- Holds a camera behind a 3 mm plate at the end of a rolling robot's carriage and keeps hands and cables off it.
- Datum: the camera's axis and the plate's inner face.
- Camera: round case 44 mm across and 30 long, 48 g, with two M3 threads 28 mm apart in its back. A domed lens stands 7 mm out from the case's front.
- The case's front should be level with the plate's outer face within 1 mm.
- The plate has a 45 mm hole and four holes for M3 countersunk screws, 10 long, on a 54 x 44 rectangle.
- The camera's ribbon leaves at the back; its plug is 16 x 6 mm.
- Room: 45 mm radius round the axis, 40 mm deep.
- Room temperature, dry.
- A dozen a year. The camera may be taken out several times.

The camera's length sets the depth. With a 2.5 mm floor, the 30 mm case and a 3 mm plate, a box 29 mm deep brings the case's front 0.5 mm proud of the plate. The lens then stands 7.5 mm out of the plate, and the box doesn't guard it there.

I print it in PLA on its floor, so the walls rise without support; it stays cool and carries 48 g. Outside it is 63 x 53 mm with rounded corners, which keeps it within 40 mm of the axis. Walls of 2.5 mm leave 2 mm beside the camera at the narrowest place.

The screws will be undone again, and threads in PLA would wear out. So each corner has a 9 mm post with a 4 mm hole, 9 deep, for a melted-in M3 insert; the 10 mm screw reaches 7 mm into it. The floor has two 3.4 mm holes for the camera's screws and between them an opening of 18 x 8 that passes the plug.

The part in CadQuery (millimetres):

```python
"""Camera box. The floor's outside is z = 0; the open rim, z = BOX_L, meets the plate's inner face."""

import cadquery as cq

M3_CLEAR = 3.4
BOX_SCREW_PITCH = (54, 44)
BOX_SIZE = (63, 53)
BOX_L = 29
BOX_WALL = 2.5
BOX_FILLET = 4.5
BOX_POST = 9
CAMERA_PITCH = 28
INSERT_D = 4
INSERT_DEPTH = 9
RIBBON_SLOT = (18, 8)


def hub_box(length):
    posts = (
        cq.Workplane("XY", origin=(0, 0, BOX_WALL))
        .rarray(*BOX_SCREW_PITCH, 2, 2)
        .rect(BOX_POST, BOX_POST)
        .extrude(length)
        .edges("|Z")
        .fillet(3)
    )
    cavity = (
        cq.Workplane("XY", origin=(0, 0, BOX_WALL))
        .rect(*[side - 2 * BOX_WALL for side in BOX_SIZE])
        .extrude(length)
        .edges("|Z")
        .fillet(BOX_FILLET - BOX_WALL)
        .cut(posts)
    )
    return (
        cq.Workplane("XY")
        .rect(*BOX_SIZE)
        .extrude(length)
        .edges("|Z")
        .fillet(BOX_FILLET)
        .faces("<Z")
        .edges()
        .chamfer(1)
        .cut(cavity)
        .faces(">Z")
        .workplane(origin=(0, 0, 0))
        .rarray(*BOX_SCREW_PITCH, 2, 2)
        .hole(INSERT_D, INSERT_DEPTH)
        .cut(cq.Workplane("XY").box(*RIBBON_SLOT, 2 * BOX_WALL + 1))  # for the camera's ribbon and its plug
    )


result = (
    hub_box(BOX_L)
    .faces("<Z")
    .workplane(origin=(0, 0, 0))
    .rarray(CAMERA_PITCH, 1, 2, 1)
    .hole(M3_CLEAR)
)
```
